Play between pinion and ring gear would show up several times larger at the end of a 600 mm robot arm. A second, sprung gear beside the driven pinion presses on the opposite flanks and removes it. Design this sprung gear.

- Ring gear: module 1.5, 168 teeth, 20°, axis 139.5 mm away. Its teeth reach 4 mm past the pinion's end face.
- Pinion: 18 teeth, with a 12 mm journal on which this gear turns. Between its end face and a clip there are 4.8 mm.
- Spring: a C of 2 mm wire, 8 mm mean radius, 0.3 Nm. It must lie within the same 4.8 mm and press together two 2 mm pins at 8 mm radius, 24° apart: one in the pinion, one in this gear.
- In mesh the two gears stand 0.64° apart. Out of mesh the spring must stay wound.
- Surroundings: 4 to 40 °C, with some spilled liquid.
- 200 are needed each year.

To mesh beside its partner this gear needs the same 18 teeth of module 1.5. It is 4.5 mm thick, of which 3.9 mm meets the ring gear. The load is small: 0.3 Nm / 13.5 mm = 22 N at the teeth.

The spring has no room of its own along the journal, so it lies inside the gear, in a recess 18.6 mm across and 2.3 mm deep. That leaves 2.3 mm of rim under the tooth roots and a 2.2 mm web, which carries the 12.03 mm bore.

The web has two pin holes. One is reamed to 1.98 mm and holds this gear's own pin by press fit. The other is 2.4 mm wide and lets the pinion's pin move 0.2 mm either way. In mesh the halves shift only 0.09 mm there, so the pin stays free. Out of mesh it stops against the hole's edge and keeps the spring wound for assembly.

The blank is turned from 303 stainless and hobbed. Tumbling rounds the tooth ends, which helps them enter the ring gear.

The model, in build123d:

```python
"""Scissor gear."""

from math import acos, cos, degrees, pi, radians, sin, tan
from build123d import *

MODULE = 1.5
PINION_TEETH = 18
SCISSOR_W = 4.5
JOURNAL = 12
C_R = 8
C_PIN = 12
C_PINS = [Rot(Z=side * C_PIN) * Pos(C_R, 0) for side in (1, -1)]


def polar(r, angle):
    return r * cos(radians(angle)), r * sin(radians(angle))


CUT = Mode.SUBTRACT
ON = (Align.CENTER, Align.CENTER, Align.MIN)


def disc(d, z0, z1, mode=Mode.ADD, at=((0, 0),)):
    with Locations(*at), Locations((0, 0, z0)):
        Cylinder(d / 2, z1 - z0, align=ON, mode=mode)


def teeth(module, count, z0, z1):
    """A spur gear of 20 degrees, its teeth thinned by 0.05 module."""
    pitch, base = module * count / 2, module * count / 2 * cos(radians(20))
    root, tip = pitch - 1.25 * module, pitch + module
    involute = lambda r: tan(acos(min(1, base / r))) - acos(min(1, base / r))
    half = lambda r: degrees((pi / 2 - 0.05) / count + involute(pitch) - involute(r))
    with BuildSketch(Plane.XY.offset(z0), mode=Mode.PRIVATE) as section:
        flanks = [[polar(r, side * half(r)) for r in (root, max(root, base), pitch, tip)] for side in (-1, 1)]
        tooth = [Edge.make_three_point_arc(*f[1:]) for f in flanks] + [Edge.make_line(*f[:2]) for f in flanks if root < base]
        tooth += [Edge.make_line(flanks[0][3], flanks[1][3]), Edge.make_line(flanks[1][0], polar(root, 360 / count - half(root)))]
        add(Face(Wire([edge.rotate(Axis.Z, 360 * k / count) for k in range(count) for edge in tooth])))
    extrude(section.sketch, z1 - z0, dir=(0, 0, 1))


SCISSOR_BORE = [(18.6, 0), (18.6, 2.3), (JOURNAL + 0.03, 2.3), (JOURNAL + 0.03, SCISSOR_W)]

with BuildPart() as wheel:
    teeth(MODULE, PINION_TEETH, 0, SCISSOR_W)
    for d, z in SCISSOR_BORE[1::2]:
        disc(d, 0, z, CUT)
    disc(2.4, 0, SCISSOR_W, CUT, C_PINS[:1])  # the pinion's pin stops in here and keeps the spring wound out of mesh
    disc(1.98, 0, SCISSOR_W, CUT, C_PINS[1:])

result = wheel.part
```
